Five trailing leads reach a travelling carriage and need a firm place to be clamped. One bracket per machine, 20 a year.

It stands out level from the carriage's vertical steel side plate. The leads arrive side by side along the direction of travel, 450 mm out from that plate, and run on the same way past the clamp. The clamp is bought: 110 mm long across the leads, 14 mm wide, with two M6 screws 96 mm apart. It sits on top of your part.

Measured along the travel from the clamp's middle, a motor takes up the side plate to -270 and a terminal box begins at +400. Allow 100 N in any direction from the leads when the carriage starts and stops.

A pull of 100 N at 450 mm is only 45 N m, but the clamp should not swing about as the carriage starts and stops. A flat tapered plate does this without ribs.

I cut it from 9.53 mm S235. At the side plate it is 380 mm wide, from -215 to +165, so it clears the motor by 55 mm and has a long weld. That width also makes it very stiff along the travel. Toward the tip, 512 mm out, it narrows to 120 mm, as the moment does.

Downward bending is the soft direction: about 8 MPa at the weld and under 1 mm at the clamp.

Two M6 holes are tapped 402 and 498 mm out. The plate gives nine turns of thread, so no nuts are needed underneath. Corners have 6 mm radii, and the brushed rim won't chafe the leads.

The part in build123d (millimetres):

```python
"""Chain bracket.

x = 0 is the face of the side plate, and the bracket reaches out toward -x. y runs along the travel, with the clamp's middle at y = 2395. z = 0 is the underside.
"""

from collections import Counter
from build123d import *

PLATE_10 = 9.53
EDGE_BREAK = 0.3  # on the open rims and ends of pieces that are too large to tumble
UP = (0, 0, 1)
AHEAD = (1, 0, 0)
FAR = (0, 1, 0)
CABLE_CLAMP_SCREWS = 96
RUNWAY_XS = (-4520, -350)
CHAIN_X = -4895
MAGAZINE_REACH = 75  # from the middle of a runway, the beam that the carriage rides on, to the side plate's outer face
WEB_OUT = (RUNWAY_XS[0] + MAGAZINE_REACH, RUNWAY_XS[1] - MAGAZINE_REACH)
CHAIN_BRACKET = [(0, 2180), (0, 2560), (-512, 2500), (-512, 2380)]
CHAIN_CLAMP_Y = 2395


def facing(point, way, x=None):
    """The place at a point whose z points that way."""
    return Plane(point, x_dir=x or (FAR if abs(way[0]) > 0.5 else AHEAD), z_dir=way).location


def spot(place, point):
    return tuple(round(v, 3) + 0 for v in (place * Pos(point)).position)


def about(middle, size):
    return middle - size / 2, middle + size / 2


def plane_across(axis, at):
    """Sketch plane square to an axis; it reads (y, z), (x, z) or (x, y)."""
    return {"X": Plane.YZ.offset(at), "Y": Plane.XZ.offset(-at), "Z": Plane.XY.offset(at)}[axis]


def pull(sketch, axis, span, mode=Mode.ADD):
    extrude(sketch.sketch, amount=span[1] - span[0], dir={"X": AHEAD, "Y": FAR, "Z": UP}[axis], mode=mode)


def prism(axis, span, outline, radius=0, mode=Mode.ADD):
    """An outline, with its corners rounded, drawn along an axis."""
    with BuildSketch(plane_across(axis, span[0])) as sketch:
        with BuildLine():
            Polyline(*outline, close=True)
        make_face()
        if radius:
            fillet(sketch.vertices(), radius)
    pull(sketch, axis, span, mode)


def rounds(points, way, d, length, mode=Mode.ADD):
    with Locations(*[facing(point, way) for point in points]):
        Cylinder(d / 2, length, align=(Align.CENTER, Align.CENTER, Align.MIN), mode=mode)


def holes(points, way, d, depth):
    rounds(points, way, d, depth, Mode.SUBTRACT)


def break_edges(piece, thickness, size):
    """Chamfers the rim and the windows on both faces of a cut piece; size 0 leaves it as the beam cuts it."""
    if size:
        skins = [skin for skin in piece.faces() if all(abs(side.length - thickness) > 0.001 for side in skin.edges())]
        sides = Counter(side for skin in skins for rim in skin.wires() if len(rim.edges()) > 1 for side in rim.edges())
        chamfer([side for side, count in sides.items() if count == 1], size)


def cable_clamp_screws(place=Pos()):
    return [spot(place, (0, y, 0)) for y in about(0, CABLE_CLAMP_SCREWS)]


edge_break = EDGE_BREAK

with BuildPart() as bracket:
    prism("Z", (0, PLATE_10), CHAIN_BRACKET, 6)
    holes(cable_clamp_screws(facing((CHAIN_X - WEB_OUT[0], CHAIN_CLAMP_Y, 0), UP, FAR)), UP, 6, PLATE_10)
    break_edges(bracket, PLATE_10, edge_break)

result = bracket.part
```
